The control board of a bench tester has to come out through the floor, with the housing left shut. One part carries the board and closes the opening. Datum: the opening's centre at the floor's underside, x right, y rear.

- Floor: zinc-plated steel, opening 160 × 88 mm; M3 threads at (±87, ±25).
- Board: 150 × 80 mm, with M3 holes at x 0 and ±70, y ±35. Its underside belongs 10.5 mm above the datum.
- Room: heads of the floor's own screws begin at y −50, and the bench is 21 mm below the datum.

Plugs are pushed onto the board by hand. The board needs cooling air from below. The bench may be wet, and exposed metal must be earthed through the floor. Plan for 100 a year.

Closing the opening from below lets board and cover come out together, so I use one flat plate of 1.5 mm DC01 steel. It is laser cut and takes only 1.5 mm of the 21 mm above the bench.

The plate is 188 × 98 mm. At the sides it laps the floor by 14 mm, because the screws sit there, 7 mm from its edge. At front and rear it laps by 5 mm. Its front edge is then at y −49, just short of the floor's screw heads.

Six Ø4.2 holes take clinched standoffs at the board's own hole pattern. The board passes through the opening with 5 mm to spare at each side and 4 mm at front and rear.

Ten slots of 40 × 3 mm under the middle of the board let air in, and end 13 mm short of the nearest standoff hole. Zinc plating resists damp and conducts, so the screws earth the tray to the floor.

The part in FreeCAD (millimetres):

```python
"""Board tray. Shuts the floor's opening from below and carries the control board, whose leads let it come out 60 before they are unplugged.

Origin in the middle of the tray's underside, 1.5 below the brief's datum."""

import FreeCAD as App
import Part
from FreeCAD import Vector

CLEARANCE = {3: 3.4, 4: 4.5, 5: 5.5, 6: 6.6, 8: 9}
STANDOFF_D = 4.2
SHEET = 1.5
VENT_L, VENT_W, VENT_PITCH, VENT_COUNT = 40, 3, 10, 10
TRAY_VENTS = [(0, 0)]
HATCH_R = 6
BOARD_HOLES = [(x, y) for x in (-70, 0, 70) for y in (-35, 35)]
TRAY = (188, 98)
TRAY_HOLES = (174, 50)


def corners_of(x_span, y_span, centre=(0, 0)):
    return [(centre[0] + i * x_span / 2, centre[1] + j * y_span / 2) for i in (-1, 1) for j in (-1, 1)]


def drills(points, diameter, depth):
    return [Part.makeCylinder(diameter / 2, depth, Vector(x, y, 0)) for x, y in points]


def vents(centres, depth):
    r = VENT_W / 2
    h = VENT_L / 2 - r
    outline = Part.Wire([
        Part.LineSegment(Vector(r, -h, 0), Vector(r, h, 0)).toShape(),
        Part.Arc(Vector(r, h, 0), Vector(0, h + r, 0), Vector(-r, h, 0)).toShape(),
        Part.LineSegment(Vector(-r, h, 0), Vector(-r, -h, 0)).toShape(),
        Part.Arc(Vector(-r, -h, 0), Vector(0, -h - r, 0), Vector(r, -h, 0)).toShape(),
    ])
    slot = Part.Face(outline).extrude(Vector(0, 0, depth))
    return [
        slot.translated(Vector(x + (i - (VENT_COUNT - 1) / 2) * VENT_PITCH, y, 0))
        for x, y in centres
        for i in range(VENT_COUNT)
    ]


tray = Part.makeBox(TRAY[0], TRAY[1], SHEET, Vector(-TRAY[0] / 2, -TRAY[1] / 2, 0))
tray = tray.makeFillet(HATCH_R, [e for e in tray.Edges if e.BoundBox.ZLength > SHEET / 2])
tray = tray.cut(
    drills(corners_of(*TRAY_HOLES), CLEARANCE[3], SHEET)
    + drills(BOARD_HOLES, STANDOFF_D, SHEET)
    + vents(TRAY_VENTS, SHEET)
)

result = tray
Part.show(result)
```
